- Upper shell of a hand-lifted, freezable bench chiller. It holds a reservoir and, with a bottom plate of the same material, seals in 120 mL of water with room for ice.
- Heights from the bench; X, Y from the centre.
- Reservoir: lowest point at 13.5 mm; 110 x 49 mm at 43.5 mm, corners 5 mm; narrows downward 8° (ends), 11° (sides); 10° V floor, ridge 5 x 2.5 mm.
- Its marks, 0.8 mm proud, 17 mm long: +Y side, X -25 (down to 33.5) and X 18.5 (to 41.5); repeated after half a turn.
- Its lugs: X ±40, 4 mm long, outward from Y ±30, down to 41.5.
- Plate: tongue 136.4 x 79.0 mm outside, 2.0 wide, heights 2.5 to 4.8; sockets 43.5 x 1.1 mm at X ±30, heights 5.5 to 8.5.
- Stacking recess above: 121.8 x 61.8 mm, 3 deep.
- 0.4 bar inside; -20 to +40 °C; ethanol, bleach.
- 10,000 yearly.

The reservoir sets the inside: a basin with the same leans, V floor and trough, 112 x 50 mm at the mouth, so it drops in with 0.6 mm or more a side. Reliefs 1 mm deep clear the marks, and four rim notches clear the lugs.

A skirt leaning outward as it goes down leaves a wedge of space for the water, open below. Everything therefore pulls straight from an injection mould. PP copolymer stays tough at -20 °C, resists the cleaners and fuses to a plate of the same PP.

Walls are 2 mm. The plate's 2.0 mm tongue enters a 1.5 mm groove, melting 0.25 mm on each face; the groove is 3 mm deep, leaving 0.7 mm for flash. Two keels, 44 x 1.6 mm, reach from the trough into the sockets and tie the plate against the pressure. The 121 x 61 mm rim enters the stacking recess with 0.4 mm of play. A solid 2.5 mm flange gives fingers an edge.

The model, in build123d:

```python
"""Body."""

from math import radians, tan
from build123d import *

LENGTH, WIDTH, HEIGHT, CORNER = 150, 90, 43, 13
FLANGE_TOP, FLANGE_T = 7, 2.5
WALL, RIM_T, DRAFT, FIT_DRAFT = 2, 2.5, 2, 1
RIM_BLEND, ROOT_BLEND, FLOOR_BLEND, EDGE_BLEND = 0.8, 1.5, 1, 0.5
RIM_L, RIM_W, SKIRT_LEAN, SKIRT_R = 121, 61, (10, 12), (10, 9)
MOUTH_L, MOUTH_W, BASIN_LEAN, BASIN_R = 112, 50, (-8, -11), (3.5, 5)
FLOOR_Z, FLOOR_SLOPE = 16, 10  # at the trough's edge
TROUGH_W, TROUGH_FLAT, TROUGH_Z, TROUGH_BLEND = 5, 1.5, 13.5, 1.2  # the trough's length takes twelve tips at pitch 9 and the reservoir's walls
NOTCH_X, NOTCH_L, NOTCH_IN, NOTCH_H = 40, 7, 2, 3
RELIEFS, RELIEF_IN = ((-25, 22, 11), (18.5, 20, 3)), 1  # middle, length, height
POCKET_LEAN, POCKET_R = (-6, -11), (0.6, 0.6)
SHEAR, TONGUE_H, LEAD, TRAP = 0.25, 2.3, 0.4, 0.7  # overlap a face, depth of entry, lead-in, room for the flash
GROOVE_IN, GROOVE_WALL = 1.6, 1.4  # the seam's groove: its inner and its outer wall
GROOVE_W, GROOVE_H = WALL - 2 * SHEAR, TONGUE_H + TRAP
FOOT = 0.5
SEAM = FOOT + WALL
CEILING = 3.5
PANEL_TOP = CEILING + WALL
KEEL_L = 44
KEEL_T = 1.6
KEEL_X = 30
KEEL_Z = PANEL_TOP + TRAP


def tapered(size, lean, radii, low, high, grow):
    """A rounded block with leaning sides, sized at the rim's level and larger all round by grow."""
    with BuildPart() as block:
        for z, radius in zip((low, high), radii):
            length, width = (s + 2 * (grow + (HEIGHT - z) * tan(radians(a))) for s, a in zip(size, lean))
            with BuildSketch(Plane.XY.offset(z)):
                RectangleRounded(length, width, radius + grow)
        loft(ruled=True)
    return block.part


def skirt(high, grow):
    return tapered((RIM_L, RIM_W), SKIRT_LEAN, SKIRT_R, FLANGE_TOP, high, grow)


def outline(z, *steps):
    """The chamber's outline at the flange, larger all round by a step, at height z; two steps give the ring between them."""
    length, width = (s + 2 * ((HEIGHT - FLANGE_TOP) * tan(radians(a)) - WALL) for s, a in zip((RIM_L, RIM_W), SKIRT_LEAN))
    with BuildSketch(Plane.XY.offset(z)) as shape:
        for step, mode in zip(steps, (Mode.ADD, Mode.SUBTRACT)):
            RectangleRounded(length + 2 * step, width + 2 * step, SKIRT_R[0] - WALL + step, mode=mode)
    return shape.sketch


def keels(z, grow):
    """The outlines of both keels at height z, larger all round by grow."""
    with BuildSketch(Plane.XY.offset(z)) as shape, GridLocations(2 * KEEL_X, 0, 2, 1):
        SlotOverall(KEEL_L + 2 * grow, KEEL_T + 2 * grow)
    return shape.sketch


def basin(grow):
    """The room for the reservoir, with its V floor and trough."""
    rise = (MOUTH_W - TROUGH_W / 2) * tan(radians(FLOOR_SLOPE))
    with BuildPart() as room:
        add(tapered((MOUTH_L, MOUTH_W), BASIN_LEAN, BASIN_R, TROUGH_Z - 2 * WALL, HEIGHT + WALL, grow))
        with BuildSketch(Plane.YZ) as section:
            Polygon((0, TROUGH_Z), (TROUGH_FLAT / 2, TROUGH_Z), (TROUGH_W / 2, FLOOR_Z),
                    (MOUTH_W, FLOOR_Z + rise), (MOUTH_W, 2 * HEIGHT), (0, 2 * HEIGHT), align=None)
            mirror(about=Plane.YZ)
            offset(amount=grow, kind=Kind.INTERSECTION)
            fillet([v for v in section.vertices() if TROUGH_FLAT / 4 < abs(v.X) < TROUGH_W], TROUGH_BLEND)
        extrude(amount=LENGTH, both=True, mode=Mode.INTERSECT)
        fillet(room.edges(Select.NEW), FLOOR_BLEND)
    return room.part


def pockets(grow, notch_in):
    """The four notches in the rim's outer edge and the four reliefs in the basin's sides."""
    def pocket(length, depth, height):
        return tapered((length, 2 * depth + 4 * WALL), POCKET_LEAN, POCKET_R, HEIGHT - height - grow, HEIGHT + WALL, grow)

    side = [Pos(x, RIM_W / 2 + 2 * WALL) * pocket(NOTCH_L, notch_in, NOTCH_H) for x in (-NOTCH_X, NOTCH_X)]
    side += [Pos(x, MOUTH_W / 2 - 2 * WALL) * pocket(length, RELIEF_IN, height) for x, length, height in RELIEFS]
    return [Rot(Z=turn) * cut for turn in (0, 180) for cut in side]


with BuildPart() as chamber:  # the coolant's room follows the outside at one wall and stops below the notches
    add(skirt(HEIGHT - RIM_T, -WALL))
    extrude(outline(FLANGE_TOP, 0), SEAM - FLANGE_TOP, taper=-FIT_DRAFT)
    add(basin(WALL), mode=Mode.SUBTRACT)
    add(pockets(WALL, RIM_W - MOUTH_W), mode=Mode.SUBTRACT)
    fillet(chamber.edges().group_by(Axis.Z)[-1], EDGE_BLEND)
with BuildPart() as body:
    with BuildSketch(Plane.XY.offset(FLANGE_TOP - FLANGE_T)):
        RectangleRounded(LENGTH, WIDTH, CORNER)
    extrude(amount=FLANGE_T, taper=DRAFT)
    add(skirt(HEIGHT, 0))
    flange = body.faces().filter_by(Plane.XY).sort_by(Axis.Z)[1]
    fillet(flange.outer_wire().edges(), EDGE_BLEND)
    fillet(flange.inner_wires()[0].edges(), ROOT_BLEND)
    add(basin(0), mode=Mode.SUBTRACT)
    fillet(body.faces().sort_by(Axis.Z)[-1].edges(), RIM_BLEND)
    add(pockets(0, NOTCH_IN), mode=Mode.SUBTRACT)
    fillet(body.edges(Select.NEW), EDGE_BLEND)
    # The seam's groove, in a ring under the flange
    extrude(outline(FLANGE_TOP - FLANGE_T, GROOVE_IN + GROOVE_W + GROOVE_WALL), SEAM + FLANGE_T - FLANGE_TOP, taper=DRAFT)
    fillet(body.edges(Select.LAST).group_by(Axis.Z)[-1], EDGE_BLEND)
    extrude(outline(SEAM, GROOVE_IN + GROOVE_W, GROOVE_IN), GROOVE_H, taper=FIT_DRAFT, mode=Mode.SUBTRACT)
    chamfer(body.edges(Select.LAST).group_by(Axis.Z)[0], LEAD)
    add(chamber.part, mode=Mode.SUBTRACT)
    # The keels
    extrude(keels(KEEL_Z, 0), TROUGH_Z - WALL / 2 - KEEL_Z, taper=-FIT_DRAFT)
    tip, root = body.edges(Select.LAST).group_by(Axis.Z)[0], body.edges(Select.NEW)
    fillet(root, EDGE_BLEND)
    chamfer(tip, LEAD)

result = body.part
```
